Two M3 air ports in a gripper's mounting face are shut when the air comes in elsewhere, and opened by the user's fitter when it does not. Each port has a flat floor 3 mm below the face, in a counterbore 6 mm wide, and 4.8 mm of usable thread below that floor; a polyamide washer, 3.1 x 5.2 x 0.5 mm, lies on the floor and seals 8 bar. Nothing may stand above the face, a plain screwdriver should do the work, and 2,400 plugs are needed a year.

Air at 8 bar pushes on the washer's area with only 17 N, so strength decides nothing. Free-cutting brass C360 turns and threads quickly from bar, and nickel plating keeps it clean.

The head is 5.4 mm wide. It covers the whole washer and leaves 0.3 mm all round in the counterbore. It is 1.7 mm high; with the washer it ends 0.8 mm below the mounting face.

The shank is 4.5 mm long and reaches 4.0 mm below the floor, short of the thread's end, so the head always seats before the plug bottoms. Under the head the thread gives way to a 2.3 mm neck, 1.3 mm long. That lets the threading tool run out and keeps the thread off the washer.

A slot 1 mm wide and 0.8 mm deep takes a plain screwdriver and leaves 0.9 mm of head below it.

CAD program (build123d, mm):

```python
"""Port plug."""

from build123d import *

HANGING = (Align.CENTER, Align.CENTER, Align.MAX)
LEAD_IN = 0.3
PORT_HEAD_D, PORT_HEAD_H, PORT_SLOT_W, PORT_SLOT_DEPTH = 5.4, 1.7, 1, 0.8
PORT_THREAD, PORT_SHANK_L, PORT_RELIEF_D, PORT_RELIEF_L = 3, 4.5, 2.3, 1.3


def half_section(points):
    """A sketch of (radius, z) corners, to be revolved about z."""
    with BuildSketch(Plane.XZ) as section:
        Polygon(*points, align=None)
    return section.sketch


r, neck, head = PORT_THREAD / 2, PORT_RELIEF_D / 2, PORT_HEAD_D / 2
with BuildPart() as plug:
    revolve(half_section([
        (0, -PORT_SHANK_L), (neck, -PORT_SHANK_L), (r, r - neck - PORT_SHANK_L), (r, -PORT_RELIEF_L), (neck, -PORT_RELIEF_L),
        (neck, 0), (head, 0), (head, PORT_HEAD_H - LEAD_IN), (head - LEAD_IN, PORT_HEAD_H), (0, PORT_HEAD_H)]), Axis.Z)
    with Locations((0, 0, PORT_HEAD_H)):
        Box(2 * PORT_HEAD_D, PORT_SLOT_W, PORT_SLOT_DEPTH, align=HANGING, mode=Mode.SUBTRACT)

result = plug.part
```
